With the mains cord plugged in, this part must stop the release arm of a server power supply from moving left, even under a 15 N thumb. All positions are in mm from the case's lower left front corner (x right, y back, z up): the arm's 1 mm steel strip crosses at y −5.1 to −4.1, z 31.2 to 35.6, with 1.9 holes at x 57.3 and 62.1, z 33.4, and the plug's grip, 19 to 22 wide and up to 31 high, is centred on x 55.1, z 15.4 and reaches at least 25 out from y 0. Nothing may stand past x 71 or y −25, the cord must plug in without a hand on the latch, and 200,000 a year are wanted.

The widest grip ends at x 66.1, so a finger stands at 66.2, just beside it. If the arm is pressed, the finger meets the plug and the arm stops. The finger hangs about 10 mm down beside the grip and is 2.2 mm thick. A ramp on its nose leads the plug in.

A web joins it to a plate on the arm's strip. The web's underside is at z 31.2, which clears the tallest grip by 0.3 mm.

The part is moulded in glass-filled nylon. Two pegs of 1.9 mm pass through the strip and are heat-staked into 3 mm heads, so no screws are needed. Some 15 N on the finger, 15 mm in front of the strip, makes 225 N·mm; over pegs 4.8 mm apart that is 47 N of tension in one peg, or 17 MPa. The finger and the raised bar have draft for the mould.

The model, in CadQuery:

```python
"""Interlock. Rides on the latch arm. Its finger stands beside the plug's grip, so the latch only opens with the cord out.
The origin is midway between the pegs, in the middle of the strip: x 59.7, y -4.6, z 33.4 from the case's corner, with the axes the same way."""

import cadquery as cq

INLET_X = 55.1
STRIP = 1
PLUG_W = 22
PEG_X, PEG_PITCH, PEG_D = 59.7, 4.8, 1.9  # the interlock is heat-staked to the arm


def rod(start, d, length):
    return cq.Workplane("ZX", origin=start).circle(d / 2).extrude(length)


staked = True

back, thick, nose = -STRIP / 2, 2.2, -17.4
inner = INLET_X + PLUG_W / 2 + 0.1 - PEG_X
outer = inner + thick

plate = (
    cq.Workplane("XY", origin=(-3.7, back - 1.8, -1.6))
    .box(11, 1.8, 6.1, centered=False)
    .edges("|X and <Y")
    .fillet(0.8)
)
bar = (  # raised bar
    cq.Workplane("XY", origin=(1.8, back - 1.6, 0))
    .placeSketch(cq.Sketch().rect(9.4, 1.6).vertices().fillet(0.5))
    .extrude(3, taper=1)
)
web = (  # the web lies above the plug
    cq.Workplane("XY")
    .polyline([(-1.5, back), (-1.5, -3), (inner, nose + 3), (outer, nose + 3), (outer, -4), (7.3, back)])
    .close()
    .extrude(-thick)
)
finger = (  # the finger's ramp leads the plug in
    cq.Workplane("XY")
    .polyline([(inner, nose + 4), (inner, nose + 2.2), (outer - 1, nose), (outer, nose), (outer, nose + 4)])
    .close()
    .extrude(-12.6, taper=0.6)
)
rib = (
    cq.Workplane("XY", origin=(inner + thick / 2, nose + 6, -thick))
    .rect(thick - 0.3, 5)
    .extrude(-9.8, taper=0.6)
)

clip = plate.union(bar).union(web).union(finger).union(rib)
clip = clip.edges(cq.selectors.NearestToPointSelector((inner + thick / 2, nose + 8.4, -thick - 9.8))).fillet(2)

for x in (-PEG_PITCH / 2, PEG_PITCH / 2):
    if staked:
        clip = clip.union(rod((x, back, 0), PEG_D, STRIP))
        clip = clip.union(rod((x, -back, 0), 3, 0.7))
    else:
        clip = clip.union(rod((x, back, 0), PEG_D - 0.2, 3.4))

result = clip
```
